A gate valve's sealing gate and its counter plate are spread by balls to shut. This spring draws them together again and carries the gate. The datum is the axis of the gate's central stud.
- Stud: 5 mm neck, 3 mm long; 9.9 mm head with a 7 mm step, 0.5 mm high, under it. The gate is hooked on sideways.
- Counter plate: two pocket floors, 13 mm high, start 29 mm either side of the axis. They lie 1.2 mm farther from the gate than the head's underside, and 3.7 mm when locked.
- Sills 9 mm below the axis, 21 to 27 mm out, take the gate's downward thrust: 1.9 kN at worst.
- The seal must lift against 58 N of pressure and 8 N of gate weight.
- Nothing may rub as the gate moves out.
- Room: a 94 mm round opening, its centre up to 9 mm above the axis.
- 50,000 cycles, ultra-high vacuum, 250 °C bake, no grease. Yearly need: 600.

The pull has to beat 66 N, yet the spring must still survive another 2.5 mm of bending at lock. A leaf of 0.8 mm hard 301 strip, laser-cut and bent, does both in the flat space between the plates. I estimate 80 N as the seal lifts and 185 N when locked, both to be tested.

- **Arch:** the arms sit at 11.3° but are bent to only about 3.8°, so hooking on the gate preloads them.
- **Broad middle:** the leaf is 56 mm high at the centre, where bending is greatest. Locked, the weakest section is beside the keyhole: 92.5 N × 14.5 mm/(22.9 × 0.8²/6) is 550 MPa. At the arms' 17.9 mm height, the stud's hole would leave 10.7 mm and over 2,000 MPa.
- **Keyhole:** 13 mm openings lie 9 mm to each side along the leaf. The 7.2 mm centre hole drops over the stud's step, so the gate cannot slide back.
- **Shoulders:** they stand on the sills and carry the gate edgewise. The leaf is stiff that way and soft across, so the gate moves straight out. The shoulders themselves do rub: as the arms bend, they slide up to about 1 mm across the sills, and the leaf's ends about 0.4 mm along the pocket floors, so the need that nothing may rub is missed there. Fastening the leaf to the counter plate is no cure: its arms would then bend at both ends, within the 24 mm from the stud's head to the pocket floors. At 17.9 mm high and the best thickness, about 0.5 mm, they need 1.07 mm of preload for 66 N, and 2.5 mm more at lock: 3 × 190,000 MPa × 0.5 mm × 3.57 mm/(24 mm)² is about 1,770 MPa, and hard 301 breaks at roughly 1,300. Arms folded to gain length would also give edgewise, where each must carry 950 N. I see no cure within this brief, so the lead engineer must choose: accept this sliding, or open up the seats and the room for a fastened spring with longer arms that also give lengthwise, since arms held at both ends are stretched as they bend. For the leaf as it is, I have chosen a sputtered MoS₂ film, about 1 µm thick, put on its shoulders and ends once it is cut and bent, and I ask the counter plate's designer for the same film on the sills and the pocket floors. That is meant to prevent galling but does not end the sliding. The shoulders press on the sills with up to 1,900 N/(2 × 6 mm × 0.8 mm), about 200 MPa, so whether the film lasts 50,000 cycles is still to be tested.

The part in build123d (millimetres):

```python
"""Leaf spring. It arches clear of the counter plate from pocket to pocket, and its keyhole pulls the gate's stud with 60 N when the gate is drawn in, 185 when locked.
It is also the flexure on which the gate hangs: edgewise it holds the stud against the balls' downward thrust, so the gate moves straight out. Only the leaf's own shoulders and ends slide, on the counter plate, under a sputtered MoS2 film."""

from math import atan2, degrees, radians, tan
from build123d import *

RUNNING = 0.05
CORNER = 1.5
TROUGH_DEPTH = 1.9
BALL_D = 6
PLATE_Y = BALL_D - TROUGH_DEPTH
STUD_H = 7.7
STUD_NECK = 5
STUD_STEP = 7
STUD_HEAD = 1.5
COUNTER_T = 4
POCKET_DEPTH = 4.8
LEAF_L, LEAF_W, LEAF_END, LEAF_T, LEAF_FLAT, LEAF_R = 70, 56, 12.6, 0.8, 19, 4
LEAF_SPAN = 58
LEAF_TAPER = (9, 17)
LEAF_ROOT_R = 6
SILL = 9
KEYHOLE_X, KEYHOLE_D = 9, 13
LEAF_Y = PLATE_Y - STUD_H + STUD_HEAD + LEAF_T
LEAF_RISE = LEAF_Y + PLATE_Y + COUNTER_T - POCKET_DEPTH
LEAF_ANGLE = degrees(atan2(LEAF_RISE, LEAF_SPAN / 2 - LEAF_FLAT))
SIDE_PLAY = 0.5


def leaf_plan(stretch=1):
    """The leaf spring's outline; flat, each arm is stretch times as long beyond its bend."""
    arm = [(LEAF_TAPER[1], SILL - RUNNING), (LEAF_SPAN / 2 - CORNER, SILL - RUNNING), (LEAF_SPAN / 2 - SIDE_PLAY, LEAF_END / 2), (LEAF_L / 2, LEAF_END / 2)]
    half = [(LEAF_TAPER[0], LEAF_W / 2), *[(max(x, LEAF_FLAT + (x - LEAF_FLAT) * stretch), y) for x, y in arm]]
    half = [(x, -y) for x, y in half] + half[::-1]
    with BuildSketch(mode=Mode.PRIVATE) as plan:
        Polygon(*half, *[(-x, -y) for x, y in half], align=None)
        fillet(plan.vertices().sort_by_distance((0, 0, 0))[:4], LEAF_ROOT_R)
        Circle(STUD_STEP / 2 + 0.1, mode=Mode.SUBTRACT)
        Rectangle(2 * KEYHOLE_X, STUD_NECK + 0.3, mode=Mode.SUBTRACT)  # the keyhole lies along the leaf, where it notches it least
        with GridLocations(2 * KEYHOLE_X, 0, 2, 1):
            Circle(KEYHOLE_D / 2, mode=Mode.SUBTRACT)
    return plan.sketch


half = [(LEAF_FLAT, 0), (LEAF_L / 2, (LEAF_L / 2 - LEAF_FLAT) * tan(radians(LEAF_ANGLE)))]
line = [(-x, z) for x, z in half[::-1]] + half
with BuildPart() as leaf:
    with BuildSketch(Plane.XZ) as side:
        Polygon(*line, *[(x, z + LEAF_T) for x, z in line[::-1]], align=None)
        fillet(side.vertices().filter_by_position(Axis.X, -LEAF_FLAT, LEAF_FLAT), LEAF_R)
    extrude(amount=LEAF_W, both=True)
    extrude(leaf_plan(), amount=5, both=True, mode=Mode.INTERSECT)

result = leaf.part
```
